Cooked rice is drawn down between pairs of rollers. This one stands at the rear of the upper pair and must grip the rice without crushing it.

Taking the machine's middle as datum:
- Shaft: steel, 10 mm across, with a flat 4.1 mm from its axis along the whole length you can use. A cross hole may be added to it.
- Side cheeks of the rice guide: inner faces at ±94.6 mm. The rice is 188 mm wide.
- Another roller, 44.6 mm across, turns below it with its axis 46.5 mm away. The slit between them must be 1.2 mm, so that rice does not escape to the rear.

It turns at 21 rpm. Torque is limited to 3 N m, and rice pushes with no more than 150 N. It is washed at 60 °C together with its shaft, and must not creep along it over the years. Food contact. 1,200 a year.

The slit fixes the size: 46.5 - 22.3 - 1.2 = 23 mm radius. HDPE suits food and hot water. A solid 46 mm body would sink and form voids in a mould, so it is turned from rod, 188 mm long, with 0.6 mm to each cheek.

Twelve lengthwise flutes, 1.6 mm deep, grip the rice. A 20 mm cutter makes them round and shallow, so they rinse clean. The 1.2 mm slit holds over the lands and is wider where a flute passes.

The bore, 9.8 mm with a flat, is a press fit on the shaft and takes the torque.

In the wash each half grows by about 94 x 0.00015 x 40 = 0.6 mm. One 3 mm pin at mid-length fixes the roller there, so it grows evenly to both sides and returns. The pin's hole starts in a flute and the pin ends flush with the flute's floor, out of the rice's way.

The part in build123d (millimetres):

```python
"""Upper feed roller."""

from math import cos, radians, sin, sqrt, tan
from build123d import *

RIGHT, LEFT = 1, -1
HANDS = (LEFT, RIGHT)


def toward(p, length, angle):
    return p[0] + length * cos(radians(angle)), p[1] + length * sin(radians(angle))


def rise(angle):
    return tan(radians(angle))


ROLLER_HALF = 94
UPPER_R = 23
NECK_D = 16
NECK_FILLET = 2
UPPER_FLUTES = (12, 20, 1.6)
KNOB_RING = (4, 0.7)
HEAD_D = 26
HEAD_END = 125.8
STUB_END = 120
INSERT_D = 18
INSERT_LENGTH = 10
ROLLER_CORE = 11
CORE_PIN_X = -104
FEED_BORE = (9.8, 4.05)
FEED_LEAD = 11
ROLLER_PIN = 30
PIN_PILOT = 2.9
CUT = Mode.SUBTRACT


def outline(points, radius=0):
    """A polygon; a third number on a point rounds that corner, and radius rounds the others."""
    with BuildSketch() as sketch:
        with BuildLine():
            Polyline([p[:2] for p in points], close=True)
        make_face()
        for p in points:
            if r := p[2] if len(p) > 2 else radius:
                fillet(sketch.vertices().sort_by_distance((*p[:2], 0))[0], r)
    return sketch.sketch


def circles(points, d):
    with BuildSketch() as sketch:
        with Locations(*points):
            Circle(d / 2)
    return sketch.sketch


def flatted(d, flat):
    """A round hole with a flat toward +x."""
    with BuildSketch() as sketch:
        Circle(d / 2)
        with Locations((flat + d / 2, 0)):
            Rectangle(d, d, mode=CUT)
    return sketch.sketch


def hexagon(across_flats, turn=0):
    return outline([toward((0, 0), across_flats / sqrt(3), turn + 60 * k) for k in range(6)])


def pad(sketch, z0, z1, plane=Plane.XY, mode=Mode.ADD):
    """Extrudes a sketch between two heights over a plane."""
    return extrude(plane.offset(z0) * sketch, amount=z1 - z0, dir=plane.z_dir, mode=mode)


def turned(profile, plane=Plane.XY, mode=Mode.ADD):
    """Revolves (radius, height) points about the plane's normal."""
    return revolve((plane.location * Plane.XZ.location * outline(profile)).face(), Axis(plane.origin, plane.z_dir), mode=mode)


def stepped(start, steps, lead=0.4):
    """The profile of a shaft from (diameter, end) steps, with a lead-in at each end."""
    points, z = [], start
    for d, end in steps:
        points += [(d / 2, z), (d / 2, end)]
        z = end
    (r0, z0), (r1, z1) = points[0], points[-1]
    return [(0, z0), (r0 - lead, z0), (r0, z0 + lead), *points[1:-1], (r1, z1 - lead), (r1 - lead, z1), (0, z1)]


def cutter_radius(radius, d, depth):
    """How far from a roller's axis the centre of a round hollow lies."""
    return radius + d / 2 - depth


INSERT_SEAT, CORE_SEAT, INSERT_BACK = INSERT_D - 0.1, ROLLER_CORE - 0.1, INSERT_LENGTH - HEAD_END


def roller_blank(radius, forming):
    """Along z, with the machine's middle at z = 0. The forming branch is for another kind of roller, and isn't used here."""
    with BuildPart() as blank:
        if forming:
            profile = stepped(-HEAD_END, [(HEAD_D, -113), (NECK_D, -ROLLER_HALF), (2 * radius, ROLLER_HALF), (NECK_D, STUB_END)], 1)
            turned([(r, z, NECK_FILLET if r == NECK_D / 2 and z <= ROLLER_HALF else 0) for r, z in profile])
            r = INSERT_SEAT / 2
            turned([(0, -HEAD_END), (r + 0.4, -HEAD_END), (r, 0.4 - HEAD_END), (r, INSERT_BACK), (0, INSERT_BACK)], mode=CUT)
        else:
            turned(stepped(-ROLLER_HALF, [(2 * radius, ROLLER_HALF)]))
    return blank.part


def blind(point, way, d, depth, pilot=None, deeper=0):
    """A drilled hole with its point; a tapped one has its pilot hole deeper than the thread."""
    r, plane = (pilot or d) / 2, Plane(point, z_dir=way)
    steps = [(d / 2, depth), (r, depth)] if pilot else []
    turned([(0, 0), (d / 2, 0), *steps, (r, depth + deeper), (0, depth + deeper + r / rise(59))], plane, CUT)


radius = UPPER_R
flutes = UPPER_FLUTES
forming = False
rings = ()

count, d, depth = flutes
with BuildPart() as body:
    add(roller_blank(radius, forming))
    if rings:
        with Locations(*((0, 0, z) for z in rings)):
            Torus(cutter_radius(radius, *KNOB_RING), KNOB_RING[0] / 2, mode=CUT)
    with PolarLocations(cutter_radius(radius, d, depth), count):
        Cylinder(d / 2, 2 * ROLLER_HALF + 2, mode=CUT)
    if forming:  # not used here
        pad(hexagon(CORE_SEAT), INSERT_BACK, STUB_END, mode=CUT)
        pad(circles([(0, CORE_PIN_X)], PIN_PILOT), -NECK_D, NECK_D, Plane.XZ, CUT)
    else:  # one pin holds the middle, so that the roller grows to both sides in the hot wash, and comes back
        pad(flatted(*FEED_BORE), -ROLLER_HALF, ROLLER_HALF, mode=CUT)
        for hand in HANDS:
            turned([(0, hand * ROLLER_HALF), (FEED_LEAD / 2, hand * ROLLER_HALF), (0, hand * (ROLLER_HALF - FEED_LEAD / 2))], mode=CUT)
        blind((radius, 0, 0), (-1, 0, 0), PIN_PILOT, depth + ROLLER_PIN + 0.5)

result = body.part
```
